- Holds the fixed ring of a reducer 23.8 mm from the fixed outer ring of the joint's output bearing.
- Datum: joint axis; z = 0 on the bearing, z = 23.8 on the reducer's ring.
- Both rings and the surrounding housing bore are 110 mm across. Another piece centres the reducer.
- Turning parts inside: the bearing's inner ring, 86.1 mm across, level with z = 0, and a flexing cup up to 81 mm.
- Twelve M5 screws pass through on a 100 mm circle, every 30° from 0°, each pulling 5.5 kN. Two M4 screws pass at 15° and 195°.
- Reaction torque up to 240 N m. Grease inside; the end faces get sealant.
- 6,000 a year.

This ring only spaces, so its two end faces matter and its diameters don't. The outside is 109.7 mm, 0.15 mm clear of the housing all round, so it can't pull the reducer off centre. The 88 mm bore clears the turning bearing ring by 0.9 mm, and the case touches only the fixed one.

Twelve screws press with 66 kN on about 2,800 mm², which is 24 MPa. Aluminium 6061-T6 bears that easily and saves weight against steel. Friction carries the torque: 66 kN × 0.15 × 50 mm = 495 N m, twice the need.

Tube is the cheapest start, as little metal is cut away. It is turned to size and drilled with 5.5 and 4.5 mm clearance holes. The thinnest wall, outside the M5 holes, is 2.1 mm. The turned edges have 0.4 mm chamfers, so that no burr there holds the faces apart.

The part in build123d (millimetres):

```python
"""Large gear case. The bearing's face, z = 0 in the brief, lies at z = -48 here."""

import math
from collections import namedtuple
from build123d import *

SHOULDER_OFFSET = 140.5  # J1 to the upper arm's axis
WRIST_OFFSET = 102.5  # forearm's axis to J5, and J4 to J6
CLEARANCE = {2: 2.4, 2.5: 2.9, 3: 3.4, 4: 4.5, 5: 5.5, 6: 6.6, 8: 9}
COUNTERBORE = {3: 6, 4: 8, 5: 9, 6: 11, 8: 15}
SUNK_HEAD = 2.24  # ISO 10642: head over thread diameter
LEAD = 0.4  # lead-in chamfer
GEAR_SCREWS = 12
CARTRIDGE_ANGLES = (15, 195)  # two screws keep the reducer together and its holes in line until it is in the housing
CASE_PLAY = 0.3
SHIM_T = 0.15  # friction shim under the flexspline's boss
STANDOFF_H = 20
BOARD_T = 1.6
SEAL_W, WAVE_H, SHOULDER_T = 4, 1.2, 1
MAGNET_OVERHANG = 2
BUSH_T = 1.2


class Joint:
    """The sizes of a joint module: (large, wrist). Its origin is where the axis z meets the side branch x; the output looks to -z."""

    def __init__(j, name):
        def pick(large, wrist):
            return large if name == "Large" else wrist

        j.name = name
        # Housing and cap
        j.body_r = pick(60, 39)
        j.nose_r = pick(58.5, 37.5)  # nose and side branch
        j.nose_z = pick(-59, -43.5)
        j.gap = pick(13, 11)  # black, between two housings
        j.side_x = pick(SHOULDER_OFFSET, WRIST_OFFSET) + j.nose_z - j.gap
        j.blend = pick(5, 3)
        j.saddle = pick((-66, -56, 26), (-42.8, -40, 17))  # the step round the nose: under the branch, opposite, its rise between
        j.rim_z = pick(49, 31.5)  # the slanted rim, on the axis
        j.wall = pick(3.2, 2.6)
        j.cap_z = pick(80, 63)
        j.cap_wall = pick(2.5, 2)
        j.cap_edge = pick(5, 3.5)
        j.rings = pick((18, 37, 55), (11.5, 23.5, 34.5))  # outer radii of the side face's pockets
        j.rib = pick(3, 2)
        j.screw_rib, j.spoke = pick((8, 7.4), (6.8, 6))  # the ribs that are tapped
        j.pocket_depth = pick(45, 30)
        # Keyhole coupling
        j.recess = 4
        j.pilot_r = pick(56, 35.5)
        j.flange_t = 5.5
        j.coupling_m, j.coupling_l, j.coupling_r = pick((5, 14, 49), (3, 12, 31))
        j.eye_d = pick(10.5, 7)
        j.spanner_gap = pick(5.5, 4)  # washer and head, a turn loose
        j.ring_w = pick(6.3, 5.5)
        j.band_w = j.recess + j.gap - j.flange_t - j.ring_w
        j.band_r = j.nose_r - 0.5  # the band, and the flange's lip
        j.seat_x = j.side_x - j.recess
        j.face_z = j.nose_z - j.gap - j.recess
        # Output bearing
        j.bore_r = pick(55, 34)
        j.race_r = pick(43, 22.5)
        j.cross_w = pick(17, 11)
        j.cross_z = j.face_z + j.flange_t + j.spanner_gap
        j.spigot_r, j.spigot_h = pick(26, 13), 1.5
        j.flange_m, j.flange_l, j.flange_r = pick((6, 16, 34), (3, 12, 18))
        # Strain wave reducer
        j.frame = pick(32, 17)
        j.spline_r, j.spline_w = pick((55, 14), (30, 6.5))
        j.register_r = pick(45, 30)
        j.teeth_r = pick(40.6, 21.6)
        j.cup_l, j.cup_wall = pick((23.8, 1), (21.4, 0.5))
        j.boss_r, j.boss_bore_r, j.boss_t = pick((26, 13, 6.8), (13.6, 5.5, 3.6))
        j.cup_m, j.cup_screw_l, j.cup_screw_r, j.cup_screws = pick((5, 20, 20, 8), (3, 12, 9.5, 6))
        j.cup_washer_t = pick(2, 1.5)
        j.gear_m, j.gear_l, j.gear_r = pick((5, 60, 50), (3, 45, 27))
        j.gear_sink = pick(6.5, 3)
        j.cartridge_m, j.cartridge_l = pick((4, 50), (3, 35))
        j.wave_hub_r, j.wave_hub_h, j.wave_r, j.set_m, j.set_l = pick((15.7, 6.2, 10, 4, 5), (10, 4.6, 7, 3, 3))
        j.clip_groove_r, j.clip_t, j.clip_slot, j.clip_b, j.clip_lug = pick((9.5, 1.2, 1.3, 2.6, 4), (6.7, 1, 1.1, 2.1, 3.5))  # DIN 471
        j.cup_z = j.cross_z + j.cross_w
        j.washer_z = j.cup_z + SHIM_T + j.boss_t
        j.spline_z = j.cup_z + j.cup_l
        j.wave_z = j.spline_z - j.wave_hub_h
        j.front_z = j.spline_z + j.spline_w
        j.web_z = j.front_z + pick(4, 3)
        # Motor and its bearings
        j.journal_r, j.ball_r, j.ball_w, j.ball_name = pick((12.5, 18.5, 7, "6805"), (8.5, 13, 5, "6803"))
        j.seal_r = pick(17.5, 12.5)
        j.stator_r, j.stack, j.winding, j.winding_rim = pick((42.5, 23, 5.5, 2.2), (25, 14, 4, 1.6))
        j.air_r, j.rotor_r = pick((31.5, 25.5), (17.5, 13))
        j.ball_z = j.front_z + SEAL_W + SHOULDER_T
        j.rotor_z = j.ball_z + j.ball_w + 1.5
        j.stack_z = j.rotor_z + MAGNET_OVERHANG
        j.sleeve_z = j.stack_z + j.stack + MAGNET_OVERHANG
        j.sleeve_r = j.stator_r + pick(4, 3)
        j.rear_z = j.sleeve_z + 1
        # Carrier and board
        j.carrier_z = j.rear_z + j.ball_w + WAVE_H + SHOULDER_T
        j.carrier_r = pick(54, 34)
        j.post_r, j.post_h = j.carrier_r - 4, pick(30, 28)
        j.standoff_r = j.carrier_r - 5
        j.lead_r = pick(37, 25)
        j.board_z = j.carrier_z + STANDOFF_H
        j.tube_z = j.face_z + BUSH_T
        j.tube_l = j.board_z + BOARD_T + 0.5 - j.tube_z
        j.springs = pick(5, 1)  # the brake's wave washers
        j.motor_wire = pick(2, 1.4)
        j.terminal, j.motor_terminal = pick(((10, 9, 13.5), (15, 13.5, 9)), ((7, 7.6, 9), (10.5, 9, 7.6)))
        j.terminal_pitch, j.terminal_entry, j.terminal_amps = pick((5, 5, 32), (3.5, 3.5, 17.5))
        j.wire_x = j.carrier_r - 1.5
        j.terminals = pick([(38, -5), (-27, 0)], [(21, -5), (-20, 0)])  # for the wires from the side face, and from the tube
        j.bus_plugs = pick([(40, 6), (0, -13)], [(22, 4.5), (0, -10.5)])
        # Ratings at the joint
        j.rated, j.peak, j.speed = pick((137, 207, 150), (24, 34, 180))


LARGE = Joint("Large")
Holes = namedtuple("Holes", "name plane points d depth through thread sink reamed edge", defaults=(False, None, None, False, 0))


def polar(r, angles):
    return [(r * math.cos(math.radians(a)), r * math.sin(math.radians(a))) for a in angles]


def circle(r, count, start=0):
    return polar(r, [start + k * 360 / count for k in range(count)])


def above(z):
    return Plane.XY.offset(z)


def cleared(name, plane, points, m, depth, sink=0, cone=False, edge=0):
    return Holes(name, plane, points, CLEARANCE[m], depth, True, None, (SUNK_HEAD * m, None) if cone else (COUNTERBORE[m], sink) if sink else None, edge=edge)


def drill(rows):
    """Cuts rows of holes into the part that is being built."""
    cutters = []
    for row in rows:
        r = (row.thread[0] if row.thread else row.d) / 2
        mouth = [(r, 0)] if not row.sink else [(row.sink[0] / 2, 0), (row.sink[0] / 2, -row.sink[1]), (r, -row.sink[1])] if row.sink[1] else [(row.sink[0] / 2, 0), (r, r - row.sink[0] / 2)]
        if row.edge:
            mouth[:1] = [(mouth[0][0] + row.edge, 0), (mouth[0][0], -row.edge)]
        floor = [(r, -row.thread[2]), (row.d / 2, -row.thread[2]), (row.d / 2, -row.depth)] if row.thread and not row.through else [(r, -row.depth)]
        with BuildPart() as hole:
            revolve(section([(0, 0), *mouth, *floor, (0, -row.depth)]))
        cutters += [row.plane.location * Pos(*p) * hole.part for p in row.points]
    add(cutters, mode=Mode.SUBTRACT)


def broken(points):
    """An outline of (r, z), with a chamfer in the place of each corner that has a third size."""
    out = []
    for before, p, after in zip(points[-1:] + points[:-1], points, points[1:] + points[:1]):
        for q in (before, after) if len(p) == 3 else (p,):
            share = p[2] / math.dist(p[:2], q[:2]) if len(p) == 3 else 0
            out.append((p[0] + (q[0] - p[0]) * share, p[1] + (q[1] - p[1]) * share))
    return out


def section(points, plane=Plane.XZ):
    """Half the section of a round piece, to be revolved about z."""
    with BuildSketch(plane) as sketch:
        with BuildLine():
            Polyline(*broken(points), close=True)
        make_face()
    return sketch.sketch


def stack_holes(j, plane, depth, cone=False):
    """Through each ring of the reducer."""
    return [cleared("gear screws", plane, circle(j.gear_r, GEAR_SCREWS), j.gear_m, depth),
            cleared("cartridge screws", plane, polar(j.gear_r, CARTRIDGE_ANGLES), j.cartridge_m, depth, cone=cone)]


def gear_case_profile(j):
    """Spaces the output bearing from the circular spline, and bears on its outer ring only; the faces of the whole stack get flange sealant"""
    inner, outer = max(j.teeth_r + 2, j.race_r + 1), j.bore_r - CASE_PLAY / 2
    return [(inner, j.cup_z, LEAD), (outer, j.cup_z, LEAD), (outer, j.spline_z, LEAD), (inner, j.spline_z, LEAD)]


def gear_case_holes(j):
    return stack_holes(j, above(j.spline_z), j.cup_l)


j = LARGE

with BuildPart() as part:
    revolve(section(gear_case_profile(j)))
    drill(gear_case_holes(j))

result = part.part
```
